Between a servo's two shells there is a gap round the motor and at the back. This piece fills it and holds the cable socket.

Coordinates are from the hub's axis, z from the shells' parting plane. The gap is 10.5 high each way. The servo's outside runs through (26.4, 3.6), (56.6, -32.4) with radius 17, (74, -32.4) with radius 8, (85, -27.6), (85, -2) and (80, 3.6). Your piece takes over where x > 53 and y < -20, and where x > 80.

The bought socket is 13 high, 11 wide and 13 deep, centred on y = -20.8, with its mouth at x = 96.4. It is soldered to a board 19 high whose rear face is at x = 83.4. The lower shell has two 1.85 pegs, at (76.5, -28.9) and (81.6, -2.2), which enter up to z = -7.8. Behind the back wall both shells carry a hollow tail, from y = -13.9 to -3 and from x = 85.1 to 94. Ribs in both shells, at x = 82.35, back the board when a plug is pushed in.

Plugs are pushed and pulled by hand. 200,000 a year.

A pull on the cable would drag the socket out if only friction held it. The back wall is therefore closed except for the socket. The 19 mm board stays inside and bears on the wall when the plug is pulled.

The socket's housing runs the full depth to the mouth. Its opening tapers from 13.2 by 11.2 mm at the outside to 12.9 by 10.9 mm at the inner end, so that the slide can leave it. The socket is pressed in from inside, mouth first, so the narrow end grips it from the start.

The band follows the servo's outline with a wall of about 1.4 mm and is 20.8 mm high, leaving 0.1 mm to each shell. Two bosses on the wall take the shell's pegs in 2 mm holes. Nine small upright ribs run along the outside of the band.

It is injection moulded in ABS. The band has draft both ways from the parting plane, and one slide from the rear forms the socket's opening.

CAD program (build123d, mm):

```python
"""Servo end piece. The ribbed band round the motor, the back wall and the socket's housing."""

import math
from build123d import *

DRAFT = 0.7
ALONG_X = Rotation(0, 90, 0)


def turned(points):
    """A solid of revolution about z, from (radius, z) corners."""
    with BuildPart() as solid:
        with BuildSketch(Plane.XZ):
            Polygon(*points, align=None)
        revolve(axis=Axis.Z)
    return solid.part


def outline(corners):
    """A flat shape from (x, y) or (x, y, radius) corners."""
    clockwise = sum(a[0] * b[1] - a[1] * b[0] for a, b in zip(corners, corners[1:] + corners[:1])) < 0
    with BuildSketch() as shape:
        Polygon(*[corner[:2] for corner in (corners[::-1] if clockwise else corners)], align=None)
        for x, y, radius in [corner for corner in corners if len(corner) == 3]:
            fillet(shape.vertices().sort_by_distance((x, y, 0))[0], radius)
    return shape.sketch.face()


def drafted(face, z0, z1, draft=DRAFT):
    """A flat shape drawn from z0 to z1, narrowing toward z1."""
    with BuildPart() as solid:
        extrude(face, amount=abs(z1 - z0), taper=draft)
    return Pos(0, 0, z0) * (solid.part if z1 > z0 else solid.part.mirror(Plane.XY))


def waisted(face, height, draft=DRAFT):
    """A flat shape with draft both ways from its middle plane."""
    with BuildPart() as solid:
        add(drafted(face, 0, height / 2, draft))
        mirror(about=Plane.XY)
    return solid.part


def post(diameter, z0, z1, draft=DRAFT):
    """A round boss or core pin, of that diameter at z0 and narrower toward z1."""
    return turned([(0, z0), (diameter / 2, z0), (diameter / 2 - abs(z1 - z0) * math.tan(math.radians(draft)), z1), (0, z1)])


def oblong(x0, x1, y0, y1, radius=None):
    return outline([(x, y, radius) if radius else (x, y) for x, y in ((x0, y0), (x1, y0), (x1, y1), (x0, y1))])


WALL = 1.5
PEG_D = 2
BAND_X, BAND_Y, BACK_X, BAND_H = 53, -20, 85, 10.4  # where the end piece takes over from the shells
BAND_RIB_D, BAND_RIB_PITCH = 1.8, 2.8
END_PEGS = [(76.5, -28.9), (81.6, -2.2)]
SOCKET_W, SOCKET_H, SOCKET_L = 13, 11, 13
SERVO_SOCKET_Y, SERVO_BOARD_X, SMALL_BOARD_T = -20.8, 82.4, 1.0


def case_outline(inset=0.0):
    top, bottom, back = 3.6 - inset, -32.4 + inset, BACK_X - inset
    return outline([(26.4 + 2.14 * inset, top, 8.3 - inset), (56.6 + 0.47 * inset, bottom, 17 - inset), (74 - 0.2 * inset, bottom, 8), (back, -27.6 + 0.65 * inset), (back, -2 - 0.4 * inset), (80 - 0.45 * inset, top)])


def end_piece_zone(play=0.0):
    return outline([(BAND_X + play, BAND_Y - play), (BAND_X + play, -40), (90, -40), (90, 3.65), (80 + play, 3.65), (80 + play, BAND_Y - play)])


def end_piece_room():
    return drafted(case_outline(WALL - 0.13), BAND_H, 0)


def band_ribs():
    """Nine ribs, evenly spaced along the band."""
    [band] = Wire.combine((case_outline(0.25).outer_wire() & oblong(BAND_X + 1, BACK_X - 1, -40, BAND_Y)).edges())
    ends = sorted((0, 1), key=lambda end: band.position_at(end).X)
    return [band.position_at(abs(ends[0] - n * BAND_RIB_PITCH / band.length)) for n in range(9)]


y0, y1 = SERVO_SOCKET_Y - SOCKET_H / 2, SERVO_SOCKET_Y + SOCKET_H / 2
with BuildPart() as part:
    add(drafted(case_outline(), 0, BAND_H))
    with Locations(*band_ribs()):
        add(post(BAND_RIB_D, 0, BAND_H))
    add(end_piece_room(), mode=Mode.SUBTRACT)
    add(drafted(end_piece_zone(0.15), 0, BAND_H), mode=Mode.INTERSECT)
    with Locations(*END_PEGS):
        add(post(4.1, 0, BAND_H))
    mirror(about=Plane.XY)
    with Locations(*END_PEGS):
        add(post(PEG_D, -BAND_H, 2.9 - BAND_H, 0), mode=Mode.SUBTRACT)
    add(waisted(oblong(BACK_X - 1, SERVO_BOARD_X + SMALL_BOARD_T + SOCKET_L, y0 - 1.25, y1 + 1.25), SOCKET_W + 2.6))
    add(Pos(0, SERVO_SOCKET_Y) * ALONG_X * drafted(oblong(-SOCKET_W / 2 - 0.12, SOCKET_W / 2 + 0.12, -SOCKET_H / 2 - 0.12, SOCKET_H / 2 + 0.12), 96.5, 83), mode=Mode.SUBTRACT)

result = part.part
```
